Under a robot fish's tail, a forked arm grips the flats of an upright shaft. This cap keeps the fork shut and stops it sliding off. Heights are measured outward from the arm's outer face.

- The fork ends in a split round boss, 17 across up to 0.8. From there it narrows at 30° to its axis, ending at 3.
- The shaft's end lies inside the fork, 0.2 below the arm's outer face, and is tapped M4, 11 deep.
- The fixing is an M4x16 button-head screw, with a head 7.6 across.
- The tail's peak torque, shared with a second fork, pushes each half of this one outward with about 570 N.
- The cap is in sea water and comes off whenever the tail is serviced.
- 20 are needed each year.

A cone turns the screw's pull into an inward squeeze, so one M4 both shuts the fork and locks it to the shaft. The cap is turned from 6061 bar and anodised.

Its socket matches the boss: 17 mm at the mouth, with the same 30 degree slope. It is 2.5 mm deep against a 2.2 mm cone, so the slopes meet before the roof does. Two fork halves at 570 N push the cap off with 2 × 570 × tan 30° = 660 N, well within an M4 stainless screw.

The roof under the screw head is 3 mm thick with a 4.2 mm hole. That puts the screw about 9.5 mm into the shaft, short of the hole's end. An 8 mm counterbore takes the head and the key.

The body is 20 mm across and 20 mm high, with a 1 mm chamfer at its outer end.

The part in FreeCAD (millimetres):

```python
"""Lower pivot cap. z = 0 is its mouth, 0.8 outward of the arm's outer face; z runs outward, which is down on the fish."""

import math
import FreeCAD as App
import Part
from FreeCAD import Vector

FORK_BOSS_D = 17
FORK_CONE_ANGLE = 30
PIVOT_CAP_D, PIVOT_CAP_HEIGHTS, PIVOT_CAP_SOCKET, PIVOT_CAP_ROOF, PIVOT_CAP_HOLE = 20, (5.5, 20), 2.5, 3, 4.2


def rod(d, z0, z1):
    return Part.makeCylinder(d / 2, z1 - z0, Vector(0, 0, z0))


def fork_cone(height):
    """Begins at the full width of a fork's boss."""
    return Part.makeCone(FORK_BOSS_D / 2, FORK_BOSS_D / 2 - height * math.tan(math.radians(FORK_CONE_ANGLE)), height)


height = PIVOT_CAP_HEIGHTS[1]

seat = PIVOT_CAP_SOCKET + PIVOT_CAP_ROOF
cap = rod(PIVOT_CAP_D, 0, height)
cap = cap.makeChamfer(1, [e for e in cap.Edges if abs(e.CenterOfMass.z - height) < 0.005])
cap = cap.cut(fork_cone(PIVOT_CAP_SOCKET))
cap = cap.cut(rod(PIVOT_CAP_HOLE, 0, seat))
cap = cap.cut(rod(8, seat, height + 1))

result = cap
Part.show(result)
```
